- Anchors a vise's lead screw to the body and encloses its thread.
- Datum: the body's rear seat, a flat 60 mm square boss. Distances run forward, into the body.
- Body: tunnel 50.2 mm square. A 5 mm spring pin comes in from each side at 13 mm and ends 14 mm from the axis.
- Screw: Tr 20 x 4. Its tip moves from 42 mm (shut) to 176 mm (full opening), where the nut must stop it. The tip carries a 21 mm washer.
- Slide: square tube around the nut, 34 mm inside. Shut, its tail reaches to 3.5 mm from the seat, with slots 13 mm wide and 16.5 mm deep in both sides.
- Loads: 17.9 kN forward, 32 N m of torque.
- Behind the seat: at most 26 mm of room. Chips must stay out; the screw's tip must be reachable from there.
- 4,000 pieces yearly.

The pull is forward, so a flange behind the seat takes it in plain bearing. The pins only stop turning and backing out: 32 N m at 25 mm radius is about 0.64 kN on each.

At full opening the screw's tip is 176 mm forward, so the thread must sit beyond that. A 31 mm barrel carries it there inside the slide, with 1.5 mm to spare all round. Only the last 40 mm is threaded. Behind it a clear 23 mm bore lets the washer travel, and the thread's flat end stops it. The barrel's mean stress is 17.9 kN / 339 mm² = 53 MPa.

Ductile iron suits tension and a greased thread. It is sand cast and turned, with a 58 mm square flange, 9 mm thick at the crown.

A 50 mm pilot centres the nut. Two ears, 10 mm wide, carry the pins and pass through the slide's slots. The rear bore takes a 24 mm sealing cap.

The model, in CadQuery:

```python
"""Main nut."""

from math import radians, tan
import cadquery as cq

GRIP_X = 83
FULL_OPENING = 134
OPENING = 77
HANDLE_ANGLE = 38
TAIL_X = -114
THRUST_X = 90
THREAD_D, LEAD, ROOT_D, NUT_BORE, NUT_ROOT_D, THREAD_ROOT_W, FLANK_ANGLE = 20, 4, 15.5, 16, 20.5, 1.45, 15  # cut, not rolled
SHANK_L = 248
TIP_CHAMFER = 2.5
WASHER_T = 3
NUT_D, NUT_ROOT_R, NUT_THREAD_L, NUT_CLEAR = 31, 2, 40, 23
PILOT_D, PILOT_L, EAR_W = 50, 2, 10
NUT_FLANGE, NUT_FLANGE_R, NUT_FLANGE_T, NUT_RIM_T, NUT_CROWN_D = 58, 11, 9, 3, 42
PLUG_H = 6
PLUG_SEAT = 24
PIN_D = 5
PIN_AT = 13
JAW_X = GRIP_X + OPENING
SCREW_X = JAW_X + THRUST_X + WASHER_T
NUT_START = SCREW_X - SHANK_L + FULL_OPENING - OPENING - TAIL_X  # the screw's tip is here at full opening
NUT_L = NUT_START + NUT_THREAD_L
NUT_PHASE = (OPENING - FULL_OPENING + LEAD * HANDLE_ANGLE / 360 + LEAD / 2) % LEAD


def turned(points):
    """A solid of revolution about z, from (radius, z) points."""
    return cq.Workplane("XZ").polyline(points).close().revolve(360, (0, 0), (0, 1))


def thread_turn(root_d, way):
    """One turn of the trapezoidal groove, which opens outward (way 1) or inward (way -1) from its root."""
    deep = (THREAD_D - ROOT_D) / 2 + 0.3
    root, mouth = THREAD_ROOT_W / 2, THREAD_ROOT_W / 2 + deep * tan(radians(FLANK_ANGLE))
    path = cq.Workplane(obj=cq.Wire.makeHelix(LEAD, LEAD, root_d / 2))
    return (
        cq.Workplane("XZ")
        .polyline([(root_d / 2, -root), (root_d / 2 + way * deep, -mouth), (root_d / 2 + way * deep, mouth), (root_d / 2, root)])
        .close()
        .sweep(path, isFrenet=True)
    )


back = -NUT_FLANGE_T

# they take the pins
ears = (
    cq.Workplane("YZ")
    .slot2D(2 * PIN_AT + EAR_W, EAR_W, 90)
    .extrude(PILOT_D, both=True)
    .intersect(cq.Workplane("XY").circle(PILOT_D / 2).extrude(NUT_L).rotate((0, 0, 0), (0, 0, 1), 90))
)

flange = cq.Workplane("XY").rect(NUT_FLANGE, NUT_FLANGE).extrude(-NUT_RIM_T).edges("|Z").fillet(NUT_FLANGE_R)
crown = cq.Workplane(
    obj=cq.Solid.makeCone(NUT_CROWN_D / 2, NUT_FLANGE / 2 - 1, NUT_FLANGE_T - NUT_RIM_T, pnt=cq.Vector(0, 0, back))
)

# pilot and barrel
barrel = (
    cq.Workplane("YZ")
    .moveTo(0, 0)
    .lineTo(PILOT_D / 2, 0)
    .lineTo(PILOT_D / 2, PILOT_L)
    .lineTo(NUT_D / 2 + NUT_ROOT_R, PILOT_L)
    .tangentArcPoint((-NUT_ROOT_R, NUT_ROOT_R))
    .lineTo(NUT_D / 2, NUT_L)
    .lineTo(0, NUT_L)
    .close()
    .revolve(360, (0, 0), (0, 1))
)

bore = turned([(0, back), (PLUG_SEAT / 2, back), (PLUG_SEAT / 2, back + PLUG_H), (NUT_CLEAR / 2, back + PLUG_H), (NUT_CLEAR / 2, NUT_START),
               (NUT_BORE / 2, NUT_START), (NUT_BORE / 2, NUT_L - TIP_CHAMFER), (NUT_BORE / 2 + TIP_CHAMFER, NUT_L), (0, NUT_L)])
pin_hole = cq.Workplane("YZ", origin=(0, 0, PIN_AT)).circle(PIN_D / 2).extrude(NUT_FLANGE / 2, both=True)

groove = thread_turn(NUT_ROOT_D, -1).val()
thread = cq.Workplane("XY").newObject(
    [groove.moved(cq.Location((0, 0, NUT_START + NUT_PHASE + k * LEAD))) for k in range(-2, NUT_THREAD_L // LEAD + 1)]
)

result = flange.union(crown).union(barrel).union(ears).cut(bore).cut(pin_hole).cut(thread)
```
